A round aluminium channel, held at 37 °C in a room at about 20 °C, loses heat through its outer wall, which this part should cover. The wall is 212 mm in diameter and 38 mm high; take the datum on its axis at its underside, with y toward the photometer. There the channel has a flat at y = 101.5, and the photometer's front begins at y = 104. Its lamp block reaches to x = -48, and its motor starts at x = 44. On the lamp block's end sit a heat sink and fan, which go on to x = -80 and begin at y = 112. A casing lies above, 45 mm over the datum. The part goes on from above and stays for the machine's life. It bears no load. 1,000 a year.

Nothing presses on it, so light foam is enough. I mould it as one band, because a strip cut from sheet would have to be bent and held while its glue sets.

The band is 37 mm high and 12 to 14 mm thick. Where it is full, the wall would lose about 0.0246 m² x 17 K / (0.013 m / 0.035 W/mK + 0.1 m²K/W) = 0.9 W all round, where the 0.1 is the air film on the foam. Bare metal gives off 4.2 W at 10 W/m²K. The band's opening leaves 18% of the wall bare, so the loss is about 0.82 x 0.9 + 0.18 x 4.2 = 1.5 W, a little over a third of that, and the scallops add slightly to it.

The bore is 212 mm at the foot and 213.4 mm at the top, a taper that lets the mould's core out. It is glued to the channel. The band is open from x = -52 to 64, which clears the photometer's front, lamp block and motor mounting. At x = -52 the band's outside reaches y = 108, 4 mm short of the heat sink and fan. Ten round scallops run down the outside and leave at least 6 mm of foam.

The model, in CadQuery:

```python
"""Insulation. The channel's underside, the brief's datum, lies at z = 83 here."""

import cadquery as cq

CHANNEL_R = 106
CHANNEL_Z = (83, 89, 111, 121)


def cone(d0, d1, length):
    return cq.Solid.makeCone(d0 / 2, d1 / 2, length)


def spun(*profile):
    """A profile of (diameter, z), revolved about z."""
    points = [(d / 2, z) for d, z in profile]
    return cq.Workplane("XZ").polyline(points).close().revolve(360, (0, 0, 0), (0, 1, 0))


low, top = CHANNEL_Z[0], CHANNEL_Z[3] - 1
band = spun((2 * CHANNEL_R, low), (2 * CHANNEL_R + 28, low), (2 * CHANNEL_R + 26, top), (2 * CHANNEL_R + 1.4, top))

pocket = (
    cq.Workplane("XZ")
    .polyline([(-52, low - 1), (64, low - 1), (65, top + 1), (-53, top + 1)])
    .close()
    .extrude(-130)
)
notches = (
    cq.Workplane("XY", origin=(0, 0, low))
    .polarArray(CHANNEL_R + 16, 140, 29, 10, fill=False)
    .eachpoint(cone(16, 18, top - low))
)

result = band.cut(pocket).cut(notches)
```
